A welding robot's turret that overruns half a turn has to be brought to rest once, without harm to the castings. The absorber sits on a rod between a sliding dog and a fixed lug, one at each end.

- Energy to take: 6.9 kJ, from 3,400 kg m² at 115 deg/s.
- Mean force: near 120 kN, for which striker and lugs are sized.
- Rod: 40 mm across. When the dog begins to press, its face is 84 from the lug.
- Dog and lug offer flat faces to a radius of 29 round the rod.
- It must not rattle along the rod in normal running, and nothing may stand out that the dog could catch.
- It is thrown away after a crash, so it should be cheap and quick to change.
- 1,200 a year, plus spares.

At 120 kN the energy needs 6.9 / 120 = 58 mm of stroke. Once its first fold has started, a plain tube that folds up on itself gives a fairly steady force over such a length, and the rod keeps it straight.

I choose S355 tube of 48 x 42. Its section of 424 mm² would squash at 424 × 355 = 150 kN; in folds I expect about 120. Over 60 mm that takes 7.2 kJ and leaves 24 of the 84 mm for the folded metal. The margin is small, so a press test must confirm the force.

The first fold is harder to start: it takes the full 150 kN at least, and more if the steel is stronger than its 355 MPa. That is a quarter over the 120 kN for which striker and lugs are sized. As drawn, the stop does not yet show that the castings stay whole: striker and lugs must be sized for the first peak that the press test gives, and for no less than 150 kN, before the stop is built.

The bore leaves 1 mm round the rod, so the tube slides on easily. An M4 set screw, 10 mm from the lug's end, draws it against the rod. The screw is 5 long, just the wall and the gap, so it lies flush.

The tube is sawn to length, tapped once, tumbled and blackened. Nothing else is needed on a piece that is used once.

The model, in CadQuery:

```python
"""Crush tube."""

import cadquery as cq

CRUSH_TUBE = (48, 42, 84)  # across, bore, long
TUBE_SCREW = 4
TUBE_SCREW_AT = (0, 0, 10)

across, bore, length = CRUSH_TUBE

piece = cq.Workplane("XY").circle(across / 2).circle(bore / 2).extrude(length)

# The tapped hole goes through the wall on the +X side only
screw_hole = cq.Workplane("YZ", origin=TUBE_SCREW_AT).circle(TUBE_SCREW / 2).extrude(across)

result = piece.cut(screw_hole)
```
